Design the output end of a robot's wrist, where customers bolt on their tools. The tool face follows ISO 9409-1-50-6-M6: 63 mm across, a 31.5 mm recess, six M6 threads on a 50 mm circle and one 6 mm pin hole on the same circle.

Along the axis, from the point where the tilt axis crosses it:

- Mitre gear: 14.5 to 27 mm, socket 12 mm square with corners rounded to 15 mm. Clamp it axially against a 1 mm shim.
- Taper roller bearings 25 × 47 × 15: 28 to 43 mm and 47 to 62 mm.
- Lip seal 32 × 42 × 7: 67 to 74 mm, where the wrist's nose ends.
- Tool face: 85 mm.

The tool weighs up to 10 kg, its centre 100 mm ahead of the face and 100 mm to the side. Torque peaks at 27 N·m. Coolant splashes outside, oil inside. Yearly: 1,500.

Flange and spindle are one piece, so no joint can shift between the tool and the bearings. It is turned from tempered 42CrMo4 bar, tough enough for customers' threads. Only the seal's track needs later hardening.

The flange is 10 mm thick, and its back clears the wrist's nose by 1 mm. The six threads go right through it, so a tool screw that reaches in more than 11 mm strikes the nose and can jam the joint. The writer of the robot's manual is asked to limit that depth to 10 mm, which still uses the whole thread. The recess is 6 mm deep.

Behind it a 32 mm collar carries the seal, and a 25 mm shaft carries both bearings. All seats are ground in one holding. Face and recess are then finished with the piece held by its ground shaft, so that they run true.

The collar is induction-hardened to about 55 HRC from 65 to 73 mm, then plunge-ground. Tempered bar alone has about 30 HRC, and the lip wants at least 45, or it wears a groove and leaks, the sooner with grit in the coolant. Hardening distorts the piece, so it comes before any seat is ground. The tool's weight bends the shaft with up to 16 N·m at the front bearing, or about 10 N/mm², so stiffness and standard bearing sizes set the diameter, not strength.

The inner end has four flats, 12 mm across, for the mitre gear. It stops 0.5 mm inside the gear's front, and an M6 thread takes the screw and washer that clamp the gear. A drilled mark on the rim shows the joint's zero.

CAD program (CadQuery, mm):

```python
"""Tool flange."""

import cadquery as cq

FLANGE_Z = 85
EDGE = 0.5
TIGHT = 0.02
MARK_D, MARK_H = 3, 1
MITRE_BORE, MITRE_BACK = 15, 27
FLANGE_BEARING_BORE, FLANGE_BEARING_WIDTH = 25, 15  # ISO 355
FLANGE_SEAL_BORE = 32
CUP_SHIM_WIDTH = 4
FLANGE_MITRE_SHIM_WIDTH = 1


def journal(bore):
    """The shaft in an inner ring or a hub."""
    return bore + TIGHT * 0.5


FLANGE_D, FLANGE_T, FLANGE_RECESS, FLANGE_RECESS_H = 63, 10, 31.5, 6  # ISO 9409-1-50-6-M6
FLANGE_PIN = (25, 0)
SPINDLE_END = 15
CONE_Z = MITRE_BACK + FLANGE_MITRE_SHIM_WIDTH
BEARING_END = CONE_Z + 2 * FLANGE_BEARING_WIDTH + CUP_SHIM_WIDTH
SQUARE_ACROSS = 12  # driving flats on a shaft; a bevel gear sits on them

# The seal's track, from z = 65 to 73, is induction-hardened to about 55 HRC before any seat is ground, then plunge-ground
square_r = journal(MITRE_BORE) / 2
bearing_r = journal(FLANGE_BEARING_BORE) / 2
seal_r = FLANGE_SEAL_BORE / 2
flange_r = FLANGE_D / 2
recess_r = FLANGE_RECESS / 2
flange_back = FLANGE_Z - FLANGE_T

# Half section (radius, z), with a lead-in chamfer on each outer corner
piece = (
    cq.Workplane("XZ")
    .polyline([
        (0, SPINDLE_END),
        (square_r - EDGE, SPINDLE_END),
        (square_r, SPINDLE_END + EDGE),
        (square_r, CONE_Z + 1),
        (bearing_r - EDGE, CONE_Z + 1),
        (bearing_r, CONE_Z + 1 + EDGE),
        (bearing_r, BEARING_END),
        (seal_r - EDGE, BEARING_END),
        (seal_r, BEARING_END + EDGE),
        (seal_r, flange_back),
        (flange_r - EDGE, flange_back),
        (flange_r, flange_back + EDGE),
        (flange_r, FLANGE_Z - EDGE),
        (flange_r - EDGE, FLANGE_Z),
        (recess_r + EDGE, FLANGE_Z),
        (recess_r, FLANGE_Z - EDGE),
        (recess_r, FLANGE_Z - FLANGE_RECESS_H),
        (0, FLANGE_Z - FLANGE_RECESS_H),
    ])
    .close()
    .revolve(360, (0, 0, 0), (0, 1, 0))
)

# Driving flats
beside = (
    cq.Workplane("XY", origin=(0, 0, SPINDLE_END))
    .rect(20, 20)
    .rect(SQUARE_ACROSS, SQUARE_ACROSS)
    .extrude(MITRE_BACK + EDGE - SPINDLE_END)
)
piece = piece.cut(beside)

# Flange screws (M6) and pin; the threads are open toward the nose: tool screws may reach in 10 at most
flange_face = cq.Workplane("XY", origin=(0, 0, FLANGE_Z))
piece = piece.copyWorkplane(flange_face).polarArray(25, 30, 360, 6).hole(6, FLANGE_T + 1)
piece = piece.copyWorkplane(flange_face).pushPoints([FLANGE_PIN]).hole(6, FLANGE_T + 1)

# M6 in the spindle's end; the tap follows a drill that goes deeper
spindle_end_hole = (
    cq.Workplane("XZ", origin=(0, 0, SPINDLE_END))
    .polyline([(0, -1), (3, -1), (3, 15), (2.5, 15), (2.5, 17), (0, 17 + 0.6 * 2.5)])
    .close()
    .revolve(360, (0, 0, 0), (0, 1, 0))
)
piece = piece.cut(spindle_end_hole)

# Zero mark, drilled into the flange's rim
mark_floor = flange_r - MARK_H
zero_mark = (
    cq.Workplane("XY", origin=(0, 0, flange_back + 4))
    .polyline([
        (0, flange_r + 1),
        (MARK_D / 2, flange_r + 1),
        (MARK_D / 2, mark_floor),
        (0, mark_floor - 0.6 * MARK_D / 2),
    ])
    .close()
    .revolve(360, (0, 0, 0), (0, 1, 0))
)

result = piece.cut(zero_mark)
```
